- Closes the rear of a servo motor over its encoder, against dust and splashes (IP54).
- Housing face: 100 mm across, with corners hollowed to 49 mm from the axis. Bore 91 mm, with four channels, 8 mm wide at the face, breaking into it at ±23.5/±42.2.
- Threads: M4 at ±43.5/±27.5.
- The encoder ends 12.7 mm inside the face; its plug and leads need 15 mm behind it.
- Room behind the face: 30 mm.
- The motor is earthed through its metal, and the housing may pass 100 °C.
- The cover comes off for service and must go back without care.
- 20,000 a year.

The seal has to go round the bore and also round the four channels, so its path is a 94.2 mm circle with a bulge at each channel. A groove 2 mm wide and 1.2 mm deep takes a 1.5 mm O-ring and squeezes it by 20 percent. The cover then closes metal to metal, so the squeeze does not depend on how hard the screws are turned.

Die-cast A380 brings the groove and the screw holes to size without machining. That is why the groove's walls and the holes are tapered.

The plate follows the housing's outline and is 4 mm thick. At the hollowed corners about 1.1 mm of land remains outside the groove. A 3 mm spigot with about 0.2 mm of play all round centres the cover as it goes on.

A dome 5 mm high with a 2.5 mm wall leaves 19 mm behind the encoder. The cover stands 9 mm behind the face.

The part in CadQuery (millimetres):

```python
"""Rear cover. A spigot centres it in the bore, and it closes metal to metal on the housing."""

from math import radians, tan
import cadquery as cq

FLANGE = 100
TOP = FLANGE / 2
CROWN = 2.3
NOTCH = 32
NOTCH_R = 10
EDGE_R = 2
ROOM_D = 91
EAR_X = 23.5
EAR_Y = 42.2
COVER_X, COVER_Y = 43.5, 27.5  # screws of the rear cover
CLEARANCE = {2.5: 2.9, 3: 3.4, 4: 4.5}
GROOVE_W = 2
GROOVE_DEPTH = 1.2
COVER_T, COVER_SPIGOT, DOME_D, DOME_H, DOME_WALL = 4, 3, 86, 5, 2.5
SEAL_LINE, SEAL_EAR = 94.2, 10.8  # the middle of the cover's groove, round the bore and round each channel


def corners(x, y):
    return [(x, y), (-x, y), (-x, -y), (x, -y)]


def slope(height, angle):
    return height * tan(radians(angle))


EARS, COVER_SCREWS = corners(EAR_X, EAR_Y), corners(COVER_X, COVER_Y)


def turned(*profile):
    """A solid of revolution about Z from (diameter, z) points, closed along the axis."""
    points = [(d / 2, z) for d, z in profile]
    return (
        cq.Workplane("XZ")
        .polyline([(0, points[0][1]), *points, (0, points[-1][1])])
        .close()
        .revolve(360, (0, 0, 0), (0, 1, 0))
    )


def drafted(outline, height, angle):
    """An outline that narrows as it rises."""
    return cq.Workplane("XY").placeSketch(outline).extrude(height, taper=angle)


def body_outline():
    """Flat top and bottom, crowned sides, and corners hollowed for the mounting bolts."""
    side, ridge = TOP - CROWN, NOTCH - slope(TOP - NOTCH, 1.2)
    wire = (
        cq.Workplane("XY")
        .moveTo(side, -NOTCH)
        .threePointArc((TOP, 0), (side, NOTCH))
        .lineTo(NOTCH, NOTCH)
        .lineTo(ridge, TOP)
        .lineTo(-ridge, TOP)
        .lineTo(-NOTCH, NOTCH)
        .lineTo(-side, NOTCH)
        .threePointArc((-TOP, 0), (-side, -NOTCH))
        .lineTo(-NOTCH, -NOTCH)
        .lineTo(-ridge, -TOP)
        .lineTo(ridge, -TOP)
        .lineTo(NOTCH, -NOTCH)
        .close()
        .val()
    )
    return (
        cq.Sketch()
        .face(wire)
        .vertices()
        .filter(lambda v: v.Center().Length < TOP)
        .fillet(NOTCH_R)
        .reset()
        .vertices()
        .filter(lambda v: v.Center().Length > TOP + 5)
        .fillet(EDGE_R)
        .reset()
    )


def seal_outline(grow=0):
    """The way of the cover's O-ring, round the bore and its four channels, whose centres are EARS."""
    return (
        cq.Sketch()
        .circle(SEAL_LINE / 2 + grow)
        .push(EARS)
        .circle(SEAL_EAR / 2 + grow)
        .reset()
        .clean()
        .vertices()
        .filter(lambda v: v.Center().Length < TOP and abs(v.Center().y) > 1)
        .fillet(SEAL_EAR / 2 - grow)
        .reset()
    )


def seal_groove():
    """Holds the cover's O-ring."""
    island = (
        drafted(seal_outline(-GROOVE_W / 2), GROOVE_DEPTH, 5)
        .rotate((0, 0, 0), (1, 0, 0), 180)
        .translate((0, 0, GROOVE_DEPTH))
    )
    return drafted(seal_outline(GROOVE_W / 2), GROOVE_DEPTH, 5).cut(island)


hollow = COVER_T + DOME_H - DOME_WALL
cover = (
    drafted(body_outline(), COVER_T, 3)
    .union(turned((DOME_D, COVER_T), (DOME_D - 4, COVER_T + DOME_H)))
    .union(turned((ROOM_D - 0.7, -COVER_SPIGOT), (ROOM_D - 0.4, 0)))
    .cut(turned((ROOM_D - 4, -COVER_SPIGOT), (DOME_D - 8, hollow)))
    .edges()
    .filter(lambda e: e.IsClosed() and e.Center().z > 1)
    .fillet(1.5)
    .cut(seal_groove())
)
screw_hole = turned((CLEARANCE[4] - 0.2, 0), (CLEARANCE[4] + 0.2, COVER_T))
for x, y in COVER_SCREWS:
    cover = cover.cut(screw_hole.translate((x, y, 0)))

result = cover
```
